- Front mounting plate of an upright syringe pump; joins plunger drive, valve and analyser. In mm: x from the centreline, y behind the front face, z above the underside.
- Analyser's M3 screws: front x ±17.25, z 11 and 81; each side y 3, z 7.5 and 119.5; top x ±16.5, y 3.
- Behind y 5.5: three blocks 37.95 wide at z 0–14, 77–83 and 85–127, the lowest widening from y 16. M2.5 side threads at y/z 9/4, 10/9.5, 10/80, 9.5/121; the middle two lie under the cover.
- Valve: 21.95 spigot at z 106; M3 screws at x/z 14.16/116.29 and −14.16/95.71. Drive screws M3 pass at x ±15, z 106.
- Arm, 9.4 wide, sweeps z 5–54.7.
- Cover: 1.2 sheet, 45 wide outside, from y 5.7, but from y 15.7 between z 12.4 and 75.2; the corners of this step are rounded, by 4.6 at y 5.7 and by 5 at y 15.7.
- 117 N pulls valve and lowest block apart. 1,500 a year.

The analyser's edge screws set the thickness. Their M3 threads lie 3 mm behind the face, so a 5.5 mm plate keeps 1 mm of metal behind them. I mill it from 6061 aluminium and anodise it black: bore, channel and threads need cutting even on a casting, and 1,500 a year are few for a die.

Two cheeks form a channel 38 mm wide, which lines up the three blocks with 0.05 mm of play. They are 3.5 mm thick and end 15.5 mm back at most, just before the lowest block widens. Under the cover they are cut back by 1.2 mm, so it lies flush. The 2.3 mm left takes countersinks 1.4 mm deep for the hidden screws.

The slot is 10.4 mm wide and runs from 2 to 57.2 mm up. The arm has 0.5 mm free each side and at least 2.5 mm at the ends. A 22 mm bore centres the valve.

The model, in CadQuery:

```python
"""Front plate."""

import math
import cadquery as cq

UNF, UNC = 6.35, 2.845  # 1/4-28 UNF; 4-40 UNC; this plate has neither thread
PITCH = {2: 0.4, 2.5: 0.45, 3: 0.5, 4: 0.7, UNF: 0.907, UNC: 0.635}
CLEAR = {2: 2.2, 2.5: 2.7, 3: 3.2}
RUN_OUT = 1  # drilled below the thread of a blind hole
CSK = 5.5
CSK_HOLE = 3.7
WIDTH = 45
HEIGHT = 127
SHEET = 1.2
INSIDE = WIDTH / 2 - SHEET
PLATE, CHANNEL = 5.5, 38
CHEEK = 15.5
CHEEK_Z = (12.6, 75)
SEAM_R = 4.8
EAR, EAR_Z = 12, 85
PLATE_CHAMFER = 0.6
SLOT_W, SLOT_Z, SLOT_R = 10.4, (2, 57.2), 1.6
FRONT_HOLES = [(x, z) for x in (-17.25, 17.25) for z in (11, 81)]  # M3 on 34.5 x 70
EDGE_HOLE_Y, EDGE_THREAD = 3, 4
SIDE_HOLES_Z, TOP_HOLES_X = (7.5, 119.5), (-16.5, 16.5)  # M3, 112 and 33 apart
COVER_SCREWS = [(9, 4), (9.5, 121)]  # y, z
FRAME_SCREWS = [(10, 9.5), (10, 80)]  # y, z, under the cover
VALVE_Z = 106
SPIGOT = 22
SCREW_R, SCREW_ANGLE = 17.5, 36
SCREW_X, SCREW_V = SCREW_R * math.cos(math.radians(SCREW_ANGLE)), SCREW_R * math.sin(math.radians(SCREW_ANGLE))
BRIGHT_SCREWS = [(SCREW_X, SCREW_V), (-SCREW_X, -SCREW_V)]
SEAT_SCREWS = [(-15, 0), (15, 0)]


def facing(x, s):
    """A workplane at x that looks along s * X, with local coordinates (y, s * z)."""
    return cq.Workplane(cq.Plane(origin=(x, 0, 0), xDir=(0, 1, 0), normal=(s, 0, 0)))


def tapped(body, workplane, points, d, depth):
    """A blind thread at each point of the workplane."""
    body = body.copyWorkplane(workplane).pushPoints(points).hole(d, depth)
    return body.copyWorkplane(workplane).pushPoints(points).hole(d - PITCH[d], depth + RUN_OUT)


def rebate(x):
    """The room for the cover's sheet, outside the seam between front plate and cover."""
    low, high = CHEEK_Z
    return (
        cq.Workplane("YZ", origin=(x, 0, 0))
        .moveTo(PLATE, 0)
        .lineTo(2 * CHEEK, 0)
        .lineTo(2 * CHEEK, HEIGHT)
        .lineTo(PLATE, HEIGHT)
        .lineTo(PLATE, high + SEAM_R)
        .tangentArcPoint((PLATE + SEAM_R, high), relative=False)
        .lineTo(CHEEK - SEAM_R, high)
        .tangentArcPoint((CHEEK, high - SEAM_R), relative=False)
        .lineTo(CHEEK, low + SEAM_R)
        .tangentArcPoint((CHEEK - SEAM_R, low), relative=False)
        .lineTo(PLATE + SEAM_R, low)
        .tangentArcPoint((PLATE, low - SEAM_R), relative=False)
        .close()
        .extrude(SHEET)
    )


def arm_slot():
    return (
        cq.Workplane("XZ", origin=(0, 0, sum(SLOT_Z) / 2))
        .rect(SLOT_W, SLOT_Z[1] - SLOT_Z[0])
        .extrude(-PLATE)
        .edges("|Y")
        .fillet(SLOT_R)
    )


plate = (
    cq.Workplane("YZ")
    .polyline([(0, 0), (CHEEK, 0), (CHEEK, EAR_Z), (EAR, EAR_Z), (EAR, HEIGHT), (0, HEIGHT)])
    .close()
    .extrude(WIDTH / 2, both=True)
    .edges("|Z")
    .edges("<Y")
    .chamfer(PLATE_CHAMFER)
)
channel = cq.Workplane("XY").box(CHANNEL, CHEEK - PLATE, HEIGHT, centered=(True, False, False))
plate = plate.cut(channel.translate((0, PLATE, 0)))
plate = plate.cut(rebate(INSIDE)).cut(rebate(-WIDTH / 2))  # rebates for the cover
plate = (
    plate.cut(arm_slot())
    .copyWorkplane(cq.Workplane("XZ"))
    .pushPoints([(0, VALVE_Z)])
    .circle(SPIGOT / 2)
    .pushPoints(FRONT_HOLES + [(x, VALVE_Z + v) for x, v in BRIGHT_SCREWS])
    .circle(3 / 2)
    .pushPoints([(x, VALVE_Z + v) for x, v in SEAT_SCREWS])
    .circle(CLEAR[3] / 2)
    .cutBlind(-PLATE)
)
for s in (-1, 1):
    side_holes = [(EDGE_HOLE_Y, s * z) for z in SIDE_HOLES_Z]
    plate = tapped(plate, facing(s * WIDTH / 2, s), side_holes, 3, EDGE_THREAD)
    for screws, head in ((COVER_SCREWS, CSK_HOLE), (FRAME_SCREWS, CSK)):
        plate = (
            plate.copyWorkplane(facing(s * INSIDE, s))
            .pushPoints([(y, s * z) for y, z in screws])
            .cskHole(CLEAR[2.5], head, 90, 3)
        )
top = cq.Workplane("XY", origin=(0, 0, HEIGHT))
plate = tapped(plate, top, [(x, EDGE_HOLE_Y) for x in TOP_HOLES_X], 3, EDGE_THREAD)

result = plate
```
